- Front ring of a fan wheel. It closes the blade channels towards the inlet and ties the blades' front edges together.
- Datum: the wheel's axis.
- Behind it: ten blades, 8 thick, between radii 192 and 277, each 0.86 kg with its centre at radius 230. The back disc is 560 outside and shares their pull.
- Inlet: a fixed tube, 374 outside and 368 inside, reaches through the ring as far as the blades' front edges. The ring must not rub on it, yet little gas may slip back between them.
- Speed 2,940 rpm.
- The wheel comes out through a bore of 594.
- Cooled inert gas, up to 2 bar absolute; at other times 0.01 Pa.
- One for each of 20 furnaces a year.

The inner edge runs round a tube that stands still. A hole of 380 mm leaves 3 mm all round. That gap has an area of π × 377 × 3 = 3,550 mm², about 3 % of the tube's opening, so little gas leaks back. The hole also ends 2 mm inside the blades' inner corners, so their front edges are welded over the full length.

Outside, the ring matches the back disc at 560 mm. It covers the blade tips and passes the 594 mm bore.

The sheet is 4 mm thick. Each blade pulls outward with 0.86 × 308² × 0.23 = 18.8 kN. If half of that reaches the ring, ten blades stretch it with 94 / 2π = 15 kN, or 42 MPa over its section of 90 × 4 mm. Its own spin adds 0.825 × 7,850 × 308² × (0.28² + 0.21 × 0.19²) = 53 MPa at the inner edge. S355 bears the sum easily and welds to the blades without trouble.

The ring is flat, so a laser cuts it complete. It is nickel-plated with the finished wheel against rust, since paint would give off gas in the vacuum.

The part in build123d (millimetres):

```python
"""Fan shroud."""

from functools import cache
from build123d import *

GAS_OUTLET = 380
FAN_D = 560
FAN_SHEET = 4
HERE = (Pos(),)
CUT = Mode.SUBTRACT


def on(frames, places):
    return [frame * place for frame in frames for place in places]


def lifted(frames, z):
    return on(frames, [Pos(0, 0, z)])


def boss(d, z0, z1, at=HERE, mode=Mode.ADD):
    with Locations(*lifted(at, (z0 + z1) / 2)):
        Cylinder(d / 2, z1 - z0, mode=mode)


def bore(d, z0, z1, at=HERE):
    boss(d, z0, z1, at, CUT)


def ring(outside, inside, z0, z1, at=HERE):
    boss(outside, z0, z1, at)
    bore(inside, z0, z1, at)


@cache
def make_fan_shroud():
    with BuildPart() as part:
        ring(FAN_D, GAS_OUTLET, 0, FAN_SHEET)
    return part.part


result = make_fan_shroud()
```
